This closes the rear of the forearm's gear case and carries two wrist motors of 6.5 kg each. The datum is the forearm's axis, x down, y to the far side.

The case's rim runs from x = -115 to 258 and y = ±93, with 22 mm corner chamfers. It has M5 threads at x = -80, 20, 125 and 225 on y = ±87, and at (-109, 0) and (252, 0), and 5 mm dowels at (-30, 87) and (175, -87).

One motor sits on the axis and must stay in line with its shaft: 60 mm pilot, four M6 on 98, 12 mm flange. The other, at x = 169.4, drives a belt. A steel cup inside reaches through to it with a 68 mm neck, and takes its four M6, also on 98, in an 8 mm flange. Motor and cup must slide together, 5 mm toward the axis and 2 away.

An M32 conduit enters at (85, -46), and six M16 glands leave between x = -70 and 124, y = 46 and 68. Inside, two belt guards hang on M4 screws, and an M5 screw at (-12, 62) holds the forearm's earth lead on bare metal. 30 a year.

It is a flat plate with many holes, so it is cut by laser from 15 mm 6061. Only the motors' pilots and slots are milled, and the small holes are drilled, tapped or reamed. A casting would need a pattern and the same machining.

The thickness comes from the threads. An M6 × 25 through a 12 mm flange has 13 mm left, and conduit, glands and guards also screw straight into the plate, with no nuts inside.

The outline stands 1 mm over the case's rim all round, which hides small errors of the casting.

The motor on the axis gets a round 60 mm seat, and the two dowel holes are reamed with the case, so the motor returns to its line after each opening. The belt's motor gets a slot 68.2 wide and 75.2 long and four screw slots to match. They give the 7 mm for slipping the belt on and tightening it.

The part in CadQuery (millimetres):

```python
"""Gear cover."""

import math
import cadquery as cq


def circle_of(pcd, count, start=0):
    """Points evenly spaced on a pitch circle."""
    return [polar(pcd / 2, start + 360 * k / count) for k in range(count)]


def polar(radius, angle):
    return (radius * math.cos(math.radians(angle)), radius * math.sin(math.radians(angle)))


PITCH = {3: 0.5, 4: 0.7, 5: 0.8, 6: 1, 8: 1.25, 10: 1.5, 12: 1.75, 16: 2}
TAP_DRILL = {3: 2.5, 4: 3.3, 5: 4.2, 6: 5, 8: 6.8, 10: 8.5, 12: 10.2, 16: 14}
CLEARANCE = {3: 3.4, 4: 4.5, 5: 5.5, 6: 6.6, 8: 9, 10: 11, 12: 13.5, 16: 17.5}
LEAD_IN = 0.5
WIDE_SLIP = 0.2
FITTING_THREAD = 32
GLAND_THREAD = 16
WRIST_BELT = 169.4
SLACKEN, TIGHTEN = 5, 2  # how far each belt's motor slides in its slots
MOTOR_PILOT = 60
MOTOR_BOLTS = circle_of(98, 4, 45)
CUP_NECK_D = 68
GEAR_COVER = 15
GEAR_CASE_X, GEAR_CASE_HALF, GEAR_CASE_CHAMFER = (-115, 258), 93, 22
GEAR_COVER_SCREWS = [(x, side * 87) for x in (-80, 20, 125, 225) for side in (1, -1)] + [(-109, 0), (252, 0)]
GEAR_PORT = (85, -46)
GEAR_GLANDS = [(-70, 46), (54, 46), (68, 68), (82, 46), (96, 68), (124, 68)]  # turn motor, bend resolver, bend motor, turn resolver, roll motor, roll resolver
GUARD_X = 62
GUARD_SCREWS = [(26, 16), (-26, 16)]
GEAR_EARTH = (-12, 62)
GEAR_DOWELS = [(-30, 87), (175, -87)]
GEAR_DOWEL = (5, 24)


def tapped(body, points, m, depth):
    """A blind thread, with the tap drill three pitches deeper."""
    for d, deep in ((m, depth), (TAP_DRILL[m], depth + 3 * PITCH[m])):
        body = body.copyWorkplane(cq.Workplane("XY")).pushPoints(points).circle(d / 2).cutBlind(deep)
    return body


def sliding(d, toward):
    """The length, width and middle of a slot in which a motor slides; toward is the way along x to its belt's other wheel."""
    return d + SLACKEN + TIGHTEN, d, toward * (SLACKEN - TIGHTEN) / 2


def belt_slots(body, points, d, depth, toward):
    length, width, middle = sliding(d, toward)
    return (
        body.copyWorkplane(cq.Workplane("XY", origin=(WRIST_BELT + middle, 0, GEAR_COVER)))
        .pushPoints(points)
        .slot2D(length, width)
        .cutBlind(-depth)
    )


def gear_case_outline(inset=0):
    (top, bottom), half, c = GEAR_CASE_X, GEAR_CASE_HALF - inset, GEAR_CASE_CHAMFER - 0.6 * inset
    top, bottom = top + inset, bottom - inset
    return [(top, c - half), (top + c, -half), (bottom - c, -half), (bottom, c - half), (bottom, half - c), (bottom - c, half), (top + c, half), (top, half - c)]


GUARD_HOLES = [(GUARD_X + side * x, side * y) for side in (1, -1) for x, y in GUARD_SCREWS]

top_plane = cq.Workplane("XY", origin=(0, 0, GEAR_COVER))

cover = (
    cq.Workplane("XY")
    .polyline(gear_case_outline(-1))
    .close()
    .extrude(GEAR_COVER)
    .edges("|Z")
    .fillet(8)
)

cover = (
    cover.copyWorkplane(top_plane)
    .pushPoints([(0, 0)])
    .cskHole(MOTOR_PILOT, MOTOR_PILOT + 2 * LEAD_IN, 90)
    .copyWorkplane(top_plane)
    .pushPoints(MOTOR_BOLTS)
    .hole(6)
)

cover = belt_slots(cover, [(0, 0)], CUP_NECK_D + WIDE_SLIP, GEAR_COVER, -1)
cover = belt_slots(cover, MOTOR_BOLTS, CLEARANCE[6], GEAR_COVER, -1)

for pattern, d in ((GEAR_COVER_SCREWS, CLEARANCE[5]), (GEAR_DOWELS, GEAR_DOWEL[0]), ([GEAR_PORT], FITTING_THREAD), (GEAR_GLANDS, GLAND_THREAD)):
    cover = cover.copyWorkplane(top_plane).pushPoints(pattern).hole(d)

cover = tapped(cover, GUARD_HOLES, 4, 10)
cover = tapped(cover, [GEAR_EARTH], 5, 10.5)

result = cover
```
